- Three to a robot, 60,000 a year.
- The robot must weigh only a few newtons in water and turn onto its tracks by itself, so it needs lift as high up as possible. This piece gives part of it, inside the hollow lid.
- It lies in a bay between ribs, out of the pump's flow. Datum: the bay's floor, z = 0 (mm).
- The narrowest bay is 36.4 wide at the floor and 127 long, but a tower fills 7 x 9 of one front corner; its ribs lean back by 0.6° a side. The corners at the floor have fillets of up to 1.8.
- The lid's underside is at least 22.5 above the floor.
- One shape must serve all three bays.
- Under water to 2.5 m, for hours at a time; then sun on the lid above it. It must not soak up water.
- No load but its own lift, which presses it upward.

Lift is volume less weight, so the float fills its bay with the lightest material that stays dry: closed-cell bead foam of 30 kg/m³, moulded to shape.

The block is 36 x 114 x 21 mm. That leaves 0.2 mm on each side of the narrowest bay and at least 1.5 mm under the lid, so the lid never presses on it when it is screwed down. The length stays 13 mm short of the bay's, which clears the tower in its corner.

About 85 cm³ of foam lifts with some 0.8 N, and the three together with 2.4 N, which counts in a robot that weighs only a few newtons in water.

The sides taper by 1° toward the top, so the block leaves its mould easily. Its widest end goes in first; it drops between the ribs because they lean back and still leave it 0.2 mm a side at the floor. Its lower edges are rounded by 2 mm to clear the fillets; with sharp edges it would ride up on them. As it is symmetrical, it fits every bay either way round. It is bonded to the floor, which keeps it from floating up and rattling.

CAD program (build123d, mm):

```python
"""Lid float. Lies between the ribs inside the lid, where no water flows; so high up, it turns the robot onto its tracks."""

import math
from build123d import *

DRAFT = 0.75


def lean(height, draft=DRAFT):
    return height * math.tan(math.radians(draft))


LID_FLOAT = (36, 114, 21)
FLOAT_EDGE = 2  # it clears the fillets of what a float lies on


def oblong(w, h, r=0):
    with BuildSketch() as s:
        RectangleRounded(w, h, r) if r else Rectangle(w, h)
    return s.face()


def drawn(outline, start, end, draft=DRAFT):
    """The outline drawn from height start to end, narrowing by the draft."""
    base = outline.translate((0, 0, start))
    if not draft:
        return Solid.extrude(base, (0, 0, end - start))
    tip = base.outer_wire().offset_2d(-lean(abs(end - start), draft), kind=Kind.INTERSECTION)
    return Solid.make_loft([base.outer_wire(), tip.translate((0, 0, end - start))], ruled=True)


def pad(outline, start, end, at=((0, 0),), on=Plane.XY, draft=DRAFT, mode=Mode.ADD):
    """A drafted extrusion at each place (x, y or x, y, turn) on the plane."""
    solid = drawn(outline, start, end, draft)
    add([solid.moved(on.location * Location((p[0], p[1], 0), p[2] if len(p) > 2 else 0)) for p in at], mode=mode)


def round_off(part, z, r):
    """Fillets the outer edges of the faces that lie at height z."""
    fillet([e for f in part.faces().filter_by(Plane.XY) if abs(f.center().Z - z) < 1e-4 for e in f.outer_wire().edges()], r)


with BuildPart() as p:
    pad(oblong(*LID_FLOAT[:2], 3), 0, LID_FLOAT[2], draft=1)
    round_off(p, 0, FLOAT_EDGE)

result = p.part
```
